- Shoe for a drone's leg: it grips the ground and softens landings.
- Datum: centre of the foot on the floor; u points away from the aircraft.
- The leg is a nylon strut that slopes outward as it comes down. Its section is a rounded rectangle with 7 mm corners. At 18 mm above the floor it spans u = -11 to 11 and is 19 mm wide. It ends at 11 mm, where it spans u = -6 to 10.5 and is 18.5 mm wide.
- A 3 mm drain leaves the strut's end near u = 2.
- Worst landing: 1,200 N on one leg; strut and shoe together should give about 7 mm.
- Wet grass, dust, sun.
- 4,000 a year.

EPDM suits a part that lives in sun and wet grass, and a press mould forms it in one piece.

The strut ends 11 mm above the floor, and all of that height is rubber. Under the strut's end, about 263 mm² less 17 mm² for the drain hole, a hard landing gives 1,200 / 246 = 4.9 MPa. How much of the 7 mm the rubber provides is to be tested.

The shoe is 32 mm across, wider than the strut, so that the load spreads on soft ground. Its lower edge is rounded by 4 mm. Above the waist it draws in to 27 mm at the top, which still leaves about 1.7 mm of rubber round the strut's corners.

The socket follows the sloping strut for 7 mm, with 0.1 mm all round for glue. A tapered hole, 4 mm at the sole, continues the strut's drain and leaves the mould easily.

The part in build123d (millimetres):

```python
"""Foot. A round rubber shoe, bonded on the end of the strut; the leg drains through its sole."""

from build123d import *

BELLY_Z = 111
LIMITER_L = 4
BOND_LINE = 0.1
LEG_U = 100
LEG_SPLAY = 25
LEG_R = 7
LEG_DRAIN = 3
FLANGE_T = LIMITER_L
FOOT_U, FOOT_D, FOOT_H, FOOT_SOLE, FOOT_ROUND, FOOT_TOP = 138, 32, 18, 11, 4, 27
STRUT = [(BELLY_Z - FLANGE_T, 68, 112, 23), (FOOT_H, 127, 149, 19), (FOOT_SOLE, 132, 148.5, 18.5)]
ON_FLOOR = (Align.CENTER, Align.CENTER, Align.MIN)


def pad(u_from, u_to, width, radius):
    """A rounded rectangle on the X axis."""
    with BuildSketch(mode=Mode.PRIVATE) as plan:
        with Locations(((u_from + u_to) / 2, 0)):
            RectangleRounded(u_to - u_from, width, radius)
    return plan.sketch


def level_plane(height=0):
    """A level plane that far above the origin of a piece whose Z runs up the leg."""
    return Plane(Rot(0, LEG_SPLAY, 0) * Pos(0, 0, height))


def strut_row(z):
    """The section of the strut at that height, between or beyond its rows."""
    a, b = STRUT[:2] if z > STRUT[1][0] else STRUT[1:]
    return tuple(p + (q - p) * (z - a[0]) / (b[0] - a[0]) for p, q in zip(a, b))


def strut(heights, wall=0):
    """The strut between those heights, or, with a negative wall, the socket round it; its origin lies on the aircraft's belly, and its Z runs up the leg."""
    with BuildPart(mode=Mode.PRIVATE) as body:
        for z, u_from, u_to, width in map(strut_row, heights):
            with BuildSketch(level_plane(z - BELLY_Z)):
                add(pad(u_from + 1.15 * wall - LEG_U, u_to - 1.1 * wall - LEG_U, width - 2 * wall, LEG_R - wall))
        loft(ruled=True)
    return body.part


def foot_body():
    rim, waist = FOOT_D / 2, FOOT_SOLE - FOOT_ROUND
    with BuildPart() as body:
        with BuildSketch(Plane.XZ):
            with BuildLine():
                Polyline((FOOT_TOP / 2, FOOT_H), (0, FOOT_H), (0, 0), (rim - FOOT_ROUND, 0))
                RadiusArc((rim - FOOT_ROUND, 0), (rim, FOOT_ROUND), -FOOT_ROUND)
                Line((rim, FOOT_ROUND), (rim, waist))
                TangentArc((rim, waist), (FOOT_TOP / 2, FOOT_H), tangent=(0, 1))
            make_face()
        revolve(axis=Axis.Z)
    return body.part


with BuildPart() as foot:
    add(foot_body())
    add(Pos(LEG_U - FOOT_U, 0, BELLY_Z) * Rot(0, -LEG_SPLAY, 0) * strut((FOOT_H, FOOT_SOLE), -BOND_LINE), mode=Mode.SUBTRACT)
    with Locations((2, 0)):
        Cone(LEG_DRAIN / 2 + 0.5, LEG_DRAIN / 2 + 0.8, FOOT_SOLE, align=ON_FLOOR, mode=Mode.SUBTRACT)

result = foot.part
```
